Shaft of a servo motor with an overhung pinion. Stations are in mm from the motor's mounting face, plus toward the tail.

- Pinion: 15.04 mm shank from −24.5 to −3.5, then a 13.08 mm knurled tip to 5.5. Fitting it pushes the shaft endways with about 25 kN, which may pass no bearing.
- Seal sleeve: bore 27.5, from −11.5 to 3.
- Bearings: bore 30, from 3 to 19; bore 20, from 168 to 182, then an M20 × 1 nut with tab washer.
- Rotor core between balance rings: bore 35, from 28 to 116; core tabs 5.9 wide, 2.5 high.
- Brake hub: bore 28, from 117 to 137; key 8 × 7 × 18; circlip behind.
- Resolver rotor: bore 12.5, from 191 to 217, held by set screws.
- Load: 1,000 N across at −47.5; 30 N m; 4,500 rpm.
- 4,000 a year.

Bearings, core and hubs slide on from one end or the other, so the seats get smaller both ways from a 39 mm shoulder between front bearing and core. The shaft is turned from quenched and tempered 42CrMo4 and its seats are ground, with a relief beside each shoulder for the wheel.

The front end is hollow: a 15 mm ground socket for the shank, then 13 mm for the knurl. Round it the neck is 24 mm. Its bending stress is 1,000 N × 36 mm / 1,150 mm³ = 31 MPa.

The core seat is 35.08 mm, for a tight fit. The core's keyway and the tab washer's slot lie on one side and the hub's keyway opposite, which partly balances them.

At 191 mm the shaft steps from 20 to 12.48 mm. That shoulder rests on an anvil while the pinion goes in: 25 kN on about 143 mm² is 175 MPa. A flat on the tail takes one set screw.

The model, in CadQuery:

```python
"""Shaft. z = 0 is the plane of the mounting face. The hub's keyway lies on -Y, where it offsets the others on +Y."""

import math
import cadquery as cq

LEAD_IN = 0.5
RELIEF_W, RELIEF_H = 1.5, 0.25  # undercut beside a shoulder that something seats on
FRONT_BEARING = (30, 62, 16, 40.4)
FRONT_BEARING_X = 3
REAR_BEARING, REAR_BEARING_X = (20, 47, 14, 28.6), 168  # 6204, locates
SEAT_TIGHT = 0.01
NUT_SLOT = 4
TAB_SLOT_H = 1.8
SHANK_D = 15
SHANK_L = 21
KNURL_D = 13
SOCKET_L, SOCKET_MOUTH = 33, 1
TIP_X, COLLAR_D, COLLAR_L, NECK_D = -24.5, 27, 5, 24
SLEEVE_X, SLEEVE_BORE, SLEEVE_PLAY = -11.5, 27.5, 0.04  # bonded, with room for the 0.02 that the pinion's shank swells the shaft
SHOULDER_D = 39
CORE_SEAT_D = 35
CORE_TIGHT = 0.08
CORE_TAB_W = 6
CORE_KEYWAY_H = 2.8
HUB_X, HUB_SEAT_D, HUB_KEY = 117, 28, (8, 7, 18, 4, 3.3)  # DIN 6885: width, height, length, depth in shaft, in hub
CLIP_GROOVE_D = 26.6
CLIP_GROOVE_W = 1.6
STUB_X, STUB_D, STUB_PLAY, END_X, FLAT_H, FLAT_L = 191, 12.5, 0.02, 217, 0.5, 6  # seat of the resolver's rotor
TAIL_CENTRE_H = 3.5  # 60 degree centre for grinding, and for the fixture that guides the rotor in
CORE_X = 32
BALANCE_T = 4
HUB_L = 20
HUB_PLAY = 0.02


def tan(angle):
    return math.tan(math.radians(angle))


def chamfered(corners):
    """The points (diameter, z) of a turned profile from its corners: (diameter, z), or (diameter, z, chamfer)."""
    points = []
    for before, (d, z, *size), after in zip(corners[-1:] + corners[:-1], corners, corners[1:] + corners[:1]):
        ways = [cq.Vector((p[0] - d) / 2, p[1] - z).normalized() * size[0] for p in (before, after)] if size else [cq.Vector()]
        points += [(d + 2 * way.x, z + way.y) for way in ways]
    return points


def half_section(corners):
    return cq.Workplane("XZ").polyline([(d / 2, z) for d, z in chamfered(corners)]).close()


def relief(d, shoulder, way, deeper=-1):
    """Section of the undercut on a seat that runs from its shoulder in the way given; deeper is 1 in a bore."""
    floor, mouth = d + deeper * 2 * RELIEF_H, d - deeper * 0.2
    return half_section([(mouth, shoulder), (floor, shoulder), (floor, shoulder + way * RELIEF_W), (mouth, shoulder + way * RELIEF_W)])


NUT_X = REAR_BEARING_X + REAR_BEARING[2]
CLIP_X = HUB_X + HUB_L
SHOULDER_X = CORE_X - BALANCE_T
SOCKET_STEP_X = TIP_X + SHANK_L + RELIEF_W
SEATS = [
    (SLEEVE_BORE - SLEEVE_PLAY, FRONT_BEARING_X, SLEEVE_X),
    (FRONT_BEARING[0] + SEAT_TIGHT, FRONT_BEARING_X + FRONT_BEARING[2], FRONT_BEARING_X),
    (CORE_SEAT_D + CORE_TIGHT, SHOULDER_X, HUB_X),
    (HUB_SEAT_D - HUB_PLAY, HUB_X, REAR_BEARING_X),
    (REAR_BEARING[0] + SEAT_TIGHT, REAR_BEARING_X, NUT_X),
    (STUB_D - STUB_PLAY, STUB_X, END_X),
]


def shaft_corners():
    """Outside of the shaft from the pinion's end, in stations."""
    (sleeve, front, core, hub, rear, stub), abut = [seat[0] for seat in SEATS], SEATS[1][1]
    nose = [(COLLAR_D, TIP_X, LEAD_IN), (COLLAR_D, TIP_X + COLLAR_L), (NECK_D, TIP_X + COLLAR_L), (NECK_D, SLEEVE_X), (sleeve, SLEEVE_X, 0.3), (sleeve, FRONT_BEARING_X)]
    middle = [(front, FRONT_BEARING_X, 0.3), (front, abut), (SHOULDER_D, abut, LEAD_IN), (SHOULDER_D, SHOULDER_X), (core, SHOULDER_X), (core, HUB_X, 1), (hub, HUB_X)]
    tail = [(hub, REAR_BEARING_X, LEAD_IN), (rear, REAR_BEARING_X), (rear, NUT_X), (REAR_BEARING[0], NUT_X), (REAR_BEARING[0], STUB_X, 0.8), (stub, STUB_X), (stub, END_X, LEAD_IN)]
    return nose + middle + tail


def top(height, way=1):
    return cq.Workplane(cq.Plane((0, way * height, 0), (0, 0, 1), (0, way, 0)))


socket = [(0, TIP_X + SOCKET_L + 0.3 * KNURL_D), (KNURL_D, TIP_X + SOCKET_L), (KNURL_D, SOCKET_STEP_X, LEAD_IN), (SHANK_D, SOCKET_STEP_X), (SHANK_D, TIP_X, SOCKET_MOUTH)]
centre = [(2 * TAIL_CENTRE_H * tan(30), END_X), (0, END_X - TAIL_CENTRE_H)]

shaft = half_section(socket + shaft_corners() + centre).revolve()
for d, shoulder, end in SEATS:
    shaft = shaft.cut(relief(d, shoulder, math.copysign(1, end - shoulder)).revolve())
shaft = shaft.cut(relief(SHANK_D, SOCKET_STEP_X, -1, 1).revolve())

clip_groove = cq.Workplane("XY", origin=(0, 0, CLIP_X)).circle(HUB_SEAT_D).circle(CLIP_GROOVE_D / 2).extrude(CLIP_GROOVE_W)
core_keyway = (  # for the tabs of the rotor's laminations
    top(CORE_SEAT_D / 2 - CORE_KEYWAY_H)
    .center((CORE_X + HUB_X) / 2, 0)
    .slot2D(HUB_X - CORE_X + CORE_TAB_W, CORE_TAB_W)
    .extrude(CORE_SEAT_D)
)
hub_keyway = (
    top(HUB_SEAT_D / 2 - HUB_KEY[3], -1)
    .center(HUB_X + HUB_L / 2, 0)
    .slot2D(HUB_KEY[2], HUB_KEY[0])
    .extrude(HUB_SEAT_D)
)
tab_slot = (  # for the tab washer
    top(REAR_BEARING[0] / 2 - TAB_SLOT_H)
    .center((NUT_X + STUB_X) / 2, 0)
    .slot2D(STUB_X - NUT_X + NUT_SLOT, NUT_SLOT)
    .extrude(HUB_SEAT_D)
)
flat = (  # a set screw of the resolver bears here
    cq.Workplane("XY", origin=(0, STUB_D / 2 - FLAT_H, END_X - FLAT_L))
    .box(STUB_D, STUB_D, FLAT_L, centered=(True, False, False))
)

result = shaft.cut(clip_groove).cut(core_keyway).cut(hub_keyway).cut(tab_slot).cut(flat)
```
